A moulded nylon handwheel drives a valve stem. Nylon alone would creep where the two meet, so a core piece goes between them.

- Stem: a 3.95 mm square, 5.5 mm long, milled on a 5 mm round shank, so its corners are cut off at that diameter. The piece sits on the shoulder where the square begins.
- Far end: an M3 nut with a 7 mm washer clamps the piece against that shoulder. The washer must not touch the square's end.
- Wheel: nylon is moulded around the piece, inside a hub 12 mm in diameter that needs about 2 mm of wall.
- Torque: 1.5 N m, both ways.
- Made 500 times a year.

Each flat of the stem's square reaches 1.53 mm to either side of its middle, so 1.5 N m gives a peak pressure of about 3 × 1500 / (4 × 5.5 × 1.53²) = 87 MPa near the corners. Nylon would creep under that, while brass carries it easily.

The piece is 7 mm long, 1.5 mm more than the square, so the washer bears on brass and the nut clamps the wheel without play along the stem. A 4 mm square hole runs right through, which lets a broach pass, and leaves 0.05 mm for fitting.

An 8 mm outside gives the hub its 2 mm of nylon and leaves about 1.2 mm of brass at the square's corners. The piece is turned from bar, knurled for the nylon to grip, parted off and broached.

The model, in OpenSCAD:

```openscad
// Wheel insert. z = 0 is the end that sits on the stem's shoulder.

$fn = 96;

SQUARE = 4;
INSERT_D = 8;
INSERT_L = 7;
eps = 0.01;

difference() {
    cylinder(d = INSERT_D, h = INSERT_L);
    translate([-SQUARE / 2, -SQUARE / 2, -eps])
        cube([SQUARE, SQUARE, INSERT_L + 2 * eps]);
}
```
